The front plates of a switchboard are screwed to an upright rail at each side, 2,000 rails a year. The plates form a stack 1,905 mm high. Their M6 screws fall on one vertical line, at any of the 31.75 mm steps counted from 15.9 mm above and below mid-height, and there is no access behind for a nut. Three standoffs hold the rail from behind by M6 screws, 19 mm outboard of that line, at -841.4, -254 and +841.4 mm from mid-height. On the left rail a screwdriver must also pass 12 mm outboard of the line, at -428.6, -492.1 and -555.6 mm. Side covers hide everything outboard of a line 22 mm nearer the board's centre than the screws. Expect a hand's push of 50 N on the plates. The plates are earthed through the rail and the standoffs' screws.

I make the rail an angle from 2.5 mm steel, 1,900 mm long, laser-cut, bent once on the long brake and powder-coated. The paint is masked in and around the clinch nuts' holes, which also keeps them to size, and under the heads of the standoffs' screws. So the plates are earthed through their screws and nuts to the rail, and from there through the standoffs' screws. Its face reaches 20 mm inboard of the screw line, so it stays under the side covers, and 32 mm outboard to take in the standoffs' screws.

The outer edge turns back 15 mm. That raises the second moment of area from about 70 to 1,900 mm⁴. Between the two far standoffs, 1,095 mm apart, a 50 N push would still bow the bare rail about 3.5 mm. The screwed plates tie both rails together and share it.

Sixty holes at 31.75 mm take clinch nuts wherever a plate needs one. The standoff and screwdriver holes are cut both above and below mid-height, so the same rail, turned end for end, fits either side.

The model, in CadQuery:

```python
"""Dead-front rail. Its face on z = 0, about the line of the plates' screws."""

import cadquery as cq

HEIGHT = 2286
MID = HEIGHT / 2
STEP = 31.75  # the 1.25 in grid of rails, bars and plates
FRAME_T, FRAME_R = 2.5, 2
CLEAR = 7
CLINCH_6 = 8.7
MAIN_Z = 20.5 * STEP
PLATE_SCREW_X = 244
FRONT_RAIL_X, FRONT_RAIL_LEG, FRONT_RAIL_L = (224, 276), 15, 1900
STANDOFF_Z = (9.5 * STEP, 28 * STEP, 62.5 * STEP)
STANDOFF_SCREW_X = 263
MAIN_X = -151
MAIN_POLE = 63.5
POLES = (MAIN_POLE, 0, -MAIN_POLE)
MAGNET_X = -105


def grid(low, high):
    """Heights of the fixing holes between two levels."""
    return [(k + 0.5) * STEP for k in range(round(low / STEP), round(high / STEP))]


SIDES = (-1, 1)

inner, outer = (x - PLATE_SCREW_X for x in FRONT_RAIL_X)
bend = FRAME_R + FRAME_T  # outside radius
rail = (
    cq.Workplane("XZ")
    .moveTo(inner, 0)
    .lineTo(outer - bend, 0)
    .tangentArcPoint((outer, -bend), relative=False)
    .lineTo(outer, -FRONT_RAIL_LEG)
    .lineTo(outer - FRAME_T, -FRONT_RAIL_LEG)
    .lineTo(outer - FRAME_T, -bend)
    .tangentArcPoint((outer - bend, -FRAME_T), relative=False)
    .lineTo(inner, -FRAME_T)
    .close()
    .extrude(FRONT_RAIL_L / 2, both=True)
)
rail = (
    rail.faces(">Z")
    .workplane(origin=(0, 0, 0))
    .pushPoints([(0, y) for y in grid(-FRONT_RAIL_L / 2, FRONT_RAIL_L / 2)])
    .hole(CLINCH_6)
)
rail = (
    rail.faces(">Z")
    .workplane(origin=(0, 0, 0))
    .pushPoints([(STANDOFF_SCREW_X - PLATE_SCREW_X, y) for y in sorted({s * (z - MID) for s in SIDES for z in STANDOFF_Z})])
    .hole(CLEAR)
)
# For the screwdriver that passes through the left rail
rail = (
    rail.faces(">Z")
    .workplane(origin=(0, 0, 0))
    .pushPoints([(-MAIN_X - MAGNET_X - PLATE_SCREW_X, s * (MAIN_Z + y - MID)) for s in SIDES for y in POLES])
    .hole(CLEAR)
)

result = rail
```
